To keep a tilting robot head from crushing a finger, its motor drives it through a slip clutch. One part must hold the clutch together and keep its spring squeezed.

- The stack stands on a flat, round steel ear, 42 across: a friction washer 1 thick, then the motor hub's flange, 25 across and 3 thick, then a disc spring.
- The disc spring is 25 outside, 12.2 inside, 0.7 thick and 1.6 high when free. It must be held at a height of 0.95, where it gives 600 N. Its outer edge faces away from the ear.
- The hub turns inside the part when the clutch slips; the part stays with the ear.
- The ear has three M3 threads, evenly spaced on a radius of 16.5.
- Between two of the threads the ear is cut away: a slot 9 wide runs from its centre to its edge, and a notch spans 62° beyond a radius of 15.7. A stop pin moves in the notch, with its end 0.5 below the ear's outer face.
- There is 12 mm of room outward from the ear.
- The slip torque must repeat from one robot to the next without adjustment. 1,500 a year.

On this part, one dimension sets the spring's force, the depth of the pocket: 1 + 3 + 0.95 = 4.95 mm. The rim seats on the ear, so tightening the screws always ends at that depth and nothing needs adjusting. The spring's mean rate is 600 / 0.65 = 920 N/mm, so an error of 0.05 mm changes the force by less than 50 N. Turning holds that easily, and pocket and rim are cut in one clamping.

The pocket is 25.4 mm wide and centres the spring and flange with 0.2 mm of play a side. The outside is 40 mm, which stays within the ear's 42 mm and leaves about 2 mm of metal on either side of the screw holes. Over the notch the rim still seats on a band 2.6 mm wide, broken only by the slot.

The spring bears close to the pocket's wall, so the 2 mm floor is loaded mostly in shear: 600 / (π × 25 × 2) = 4 MPa. Free-cutting steel turns quickly and gives the spring a harder seat than aluminium would. Zinc plating protects it.

CAD program (build123d, mm):

```python
"""Clutch cap. Its rim seats on the ear at z = 0, and -z points outward from the ear."""

import math
from build123d import *

FAR = 1500
SIDE = Plane.XZ
TOP = Plane.XY
CLEAR = {2: 2.4, 2.5: 2.9, 3: 3.4, 4: 4.5, 5: 5.5, 6: 6.6, 8: 9}  # clearance holes
LEAD_IN = 0.4
CLUTCH_D, CLUTCH_T, LINING_T = 25, 3, 1
DISC_FITTED = 0.95
CAP_D, CAP_FLOOR, CAP_BORE, CAP_SCREW_R = 40, 2, 16, 16.5
CAP_ROOM = LINING_T + CLUTCH_T + DISC_FITTED


def corners(points):
    """Each corner of an outline, the ways to its two neighbours, and its radius."""
    spots = [Vector(*p[:2]) for p in points]
    for k, (here, p) in enumerate(zip(spots, points)):
        yield here, (spots[k - 1] - here).normalized(), (spots[(k + 1) % len(spots)] - here).normalized(), p[2] if len(p) > 2 else 0


def outline(plane, points):
    """The face inside an outline with rounded corners."""
    runs = []
    for here, back, on, radius in corners(points):
        half = math.radians(back.get_angle(on)) / 2
        if radius:
            leg, crest = radius / math.tan(half), radius / math.sin(half) - radius
            runs.append((here + back * leg, here + (back + on).normalized() * crest, here + on * leg))
        else:
            runs.append((here,))
    edges = []
    for run, following in zip(runs, [*runs[1:], runs[0]]):
        edges += [Edge.make_three_point_arc(*run)] if len(run) == 3 else []
        edges.append(Edge.make_line(run[-1], following[0]))
    face = Face(Wire(edges))
    return plane * (face if face.normal_at().Z > 0 else -face)


def seats(plane, height, points, way=1):
    """Planes at these points of a plane, facing along its normal or against it."""
    return [Plane(plane.from_local_coords((u, v, height)), x_dir=plane.x_dir, z_dir=plane.z_dir * way) for u, v in points]


def pins(planes, d, start, end):
    return [Solid.make_cylinder(d / 2, end - start, p.offset(start)) for p in planes]


def bores(plane, points, d, start=-FAR, end=FAR):
    return pins(seats(plane, 0, points), d, start, end)


def ring_of(radius, count, start=0.0, centre=(0, 0)):
    return [(centre[0] + radius * math.cos(t), centre[1] + radius * math.sin(t)) for t in (math.radians(start + 360 * k / count) for k in range(count))]


def stepped(start, *steps, edge=LEAD_IN):
    """(radius, z) along a turned face: steps are (diameter, z where it ends). Both end edges are broken; edge is negative in a bore."""
    points = []
    for d, end in steps:
        ramp = 1 if points and abs(d / 2 - points[-1][0]) < 0.1 else 0  # eases a step of under 0.1 in radius; this part has none
        points += [(d / 2, start + ramp), (d / 2, end)]
        start = end
    (r0, z0), (r1, z1) = points[0], points[-1]
    return [(r0 - edge, z0), (r0, z0 + abs(edge)), *points[1:-1], (r1, z1 - abs(edge)), (r1 - edge, z1)]


CAP_BACK = -CAP_ROOM - CAP_FLOOR
CAP_OUTSIDE = stepped(CAP_BACK, (CAP_D, 0))
CAP_INSIDE = stepped(CAP_BACK, (CAP_BORE, -CAP_ROOM), (CLUTCH_D + 0.4, 0), edge=-LEAD_IN)

with BuildPart() as cap:
    revolve(outline(SIDE, CAP_OUTSIDE + CAP_INSIDE[::-1]))
    add(bores(TOP, ring_of(CAP_SCREW_R, 3), CLEAR[3]), mode=Mode.SUBTRACT)

result = cap.part
```
